- Drives one of the two legs that lift a robot vacuum over a step.
- Sits on a gearmotor's 4 mm shaft, which has a flat (3.5 mm across) and ends 11.5 mm from the motor's face. All distances below are from that face.
- Meshes with a steel sector: module 1, 80 teeth to the full circle, 20° pressure angle, no profile shift, 53 mm between axes, 5.2 to 9.2 mm from the face.
- The motor's screw heads end at 4.6 mm, and a cover begins at 14.5 mm. From 9.2 mm outward the stowed leg passes 15.4 mm from the shaft's axis.
- The leg takes up to 3.5 N m, at 15 rpm.
- Dust and damp from wet floors get in.
- 400,000 a year.

The 53 mm between axes leaves 26 teeth of module 1. At 3.5 N m on the sector's 40 mm pitch radius, the teeth carry 88 N. Over the 4 mm of shared face that is about 63 MPa at the root, roughly where acetal yields, so the pinion is steel. Stainless stands the damp.

The section is constant from end to end, which suits pressing from powder and sintering: teeth and bore come out of the die together, with nothing to cut afterwards.

It is 6 mm long. Starting level with the sector at 5.2 mm, it stays 0.6 mm clear of the screw heads, covers the whole face and ends at 11.2 mm, just inside the shaft's end. Its tips, 28 mm across, pass the stowed leg with 1.4 mm to spare.

The bore is 4.05 mm with a flat at 3.55. The flat carries the torque, and the 0.05 mm of play leaves room for adhesive.

CAD program (build123d, mm):

```python
"""Leg pinion. z = 0 is its outer end, 11.2 mm from the motor's face; z points towards the motor."""

import math
from build123d import *

DRAFT = 0.6
ORIGIN = (0, 0)


def at(centre, radius, angle):
    return centre[0] + radius * math.cos(math.radians(angle)), centre[1] + radius * math.sin(math.radians(angle))


LEG_STAGE = (1, 26, 80)


def rect(x0, x1, y0, y1, r=0):
    with BuildSketch() as sketch:
        with Locations(((x0 + x1) / 2, (y0 + y1) / 2)):
            RectangleRounded(abs(x1 - x0), abs(y1 - y0), r) if r else Rectangle(abs(x1 - x0), abs(y1 - y0))
    return sketch.sketch


def discs(d, *spots):
    with BuildSketch() as sketch:
        with Locations(*(spots or [ORIGIN])):
            Circle(d / 2)
    return sketch.sketch


def flatted(d, across):
    """A shaft or its bore with one flat."""
    return discs(d) & rect(-d, d, -d, across - d / 2)


def teeth(module, count, shift=0.0, first=0.0, only=0):
    """A spur gear with 20 deg involute teeth, one of them at the angle first; with only, a sector of so many teeth."""
    pressure, pitch = math.radians(20), module * count / 2
    base, tip, root = pitch * math.cos(pressure), pitch + module * (1 + shift), pitch - module * (1.25 - shift)
    low, backlash, involute = base if base > root + 0.05 else root, 0.02 if shift > 0 else 0.08, lambda a: math.tan(a) - a
    half = lambda r: math.degrees((math.pi / 2 + 2 * shift * math.tan(pressure) - backlash / module) / count + involute(pressure) - involute(math.acos(base / max(r, base))))
    edges = []
    for k in range(only or count):
        rise, fall = ([at(ORIGIN, r, first + k * 360 / count + side * half(r)) for r in (root, low, (low + tip) / 2, tip)] for side in (-1, 1))
        tooth = [Edge.make_three_point_arc(*rise[1:]), Edge.make_line(rise[3], fall[3]), Edge.make_three_point_arc(*fall[:0:-1])]
        edges += [Edge.make_line(*rise[:2]), *tooth, Edge.make_line(*fall[1::-1])] if low > root else tooth
        edges.append(Edge.make_line(fall[0], ORIGIN if k + 1 == only else at(ORIGIN, root, first + (k + 1) * 360 / count - half(root))))
    return Sketch([Face(Wire(edges + ([Edge.make_line(ORIGIN, edges[0] @ 0)] if only else [])))])


def drafted(outline, z0, z1, lean=DRAFT):
    """Solids that have the outline at z0 and lean in towards z1."""
    solids = [Solid.extrude(face.moved(Pos(0, 0, z0)), (0, 0, z1 - z0)) for face in outline.faces()]
    neutral = Plane((0, 0, z0), z_dir=(0, 0, z1 - z0))
    return [s.draft([f for f in s.faces() if abs(f.normal_at().Z) < 0.5], neutral, lean) if lean else s for s in solids]


def pad(outline, z0, z1, lean=DRAFT, mode=Mode.ADD):
    add(drafted(outline, z0, z1, lean), mode=mode)


with BuildPart() as pinion:
    pad(teeth(*LEG_STAGE[:2]) - flatted(4.05, 3.55), 0, 6, 0)

result = pinion.part
```
